Each of a drone's six arms needs a straight member between its hinge socket and its motor pod: 600 a year.

- Inner end: a socket with a round bore of 30.15 mm, 58 mm deep. A 5 mm cross bolt passes level, 34 mm from the member's inner end.
- Outer end: a clamp with a 30.1 mm bore, 42 mm long, whose mouth is 374 mm from the inner end. A 3 mm spring pin crosses it, also level, 36 mm in from the mouth, and sets the rotor upright.
- The rotor's axis crosses the arm's 456.5 mm from the member's inner end. It lifts with 100 N. The arm rises at 6°.
- Two 4 mm leads and one of 2.4 mm run inside, with slack laid in waves about 15 mm high.
- Rain and cleaning liquid. Low mass matters.

Round bores at both ends and leads inside call for a tube of 30 mm outside diameter. What is left to choose is the material, the wall and how the holes are made.

The worst section is at the socket's mouth. There the moment is 100 N × 396 mm = 39.6 N m. A 1 mm wall has a section modulus of 639 mm³, which gives 62 MPa, well below the yield of 6061-T6. The bore of 28 mm leaves room for the waves of lead.

The tube is sawn to 416 mm, so it fills both the socket and the clamp. Its two cross holes, 5.1 and 3 mm, lie level, at the height where lift causes almost no bending stress. Both are drilled in one jig. Their angle to each other sets the rotor's axis square to the hinge, and two separate set-ups would add their errors. The tube is then anodised.

The part in build123d (millimetres):

```python
"""Arm tube, standing on its inner end, with y level. Both cross holes are drilled in one jig, which sets the rotor's axis square to the hinge's."""

from build123d import *

SOCKET_FLOOR = 6
TUBE_D = 30
TUBE_WALL = 1
TUBE_L = 416
CROSS_BOLT_X, CROSS_BOLT_HOLE = 40, 5.1  # from the socket's back; the tube starts at the socket's floor, 6 mm further out
CLAMP_L = 42
POD_PIN_D = 3
POD_PIN_X = 36
UP = (Align.CENTER, Align.CENTER, Align.MIN)
Y = Vector(0, 1, 0)
Z = Vector(0, 0, 1)


def at(point, way=Z):
    """A place whose z axis points that way."""
    return Location(Plane(point, z_dir=way))


def hole(point, way, d, depth):
    with Locations(at(point, way)):
        Cylinder(d / 2, depth, align=UP, mode=Mode.SUBTRACT)


def tube(d, wall, length):
    with BuildSketch() as ring:
        Circle(d / 2)
        Circle(d / 2 - wall, mode=Mode.SUBTRACT)
    extrude(ring.sketch, length)


ARM_TUBE_HOLES = [(CROSS_BOLT_X - SOCKET_FLOOR, CROSS_BOLT_HOLE), (TUBE_L - CLAMP_L + POD_PIN_X, POD_PIN_D)]  # along the tube, diameter

with BuildPart() as arm:
    tube(TUBE_D, TUBE_WALL, TUBE_L)
    for z, d in ARM_TUBE_HOLES:
        hole((0, -TUBE_D, z), Y, d, 2 * TUBE_D)

result = arm.part
```
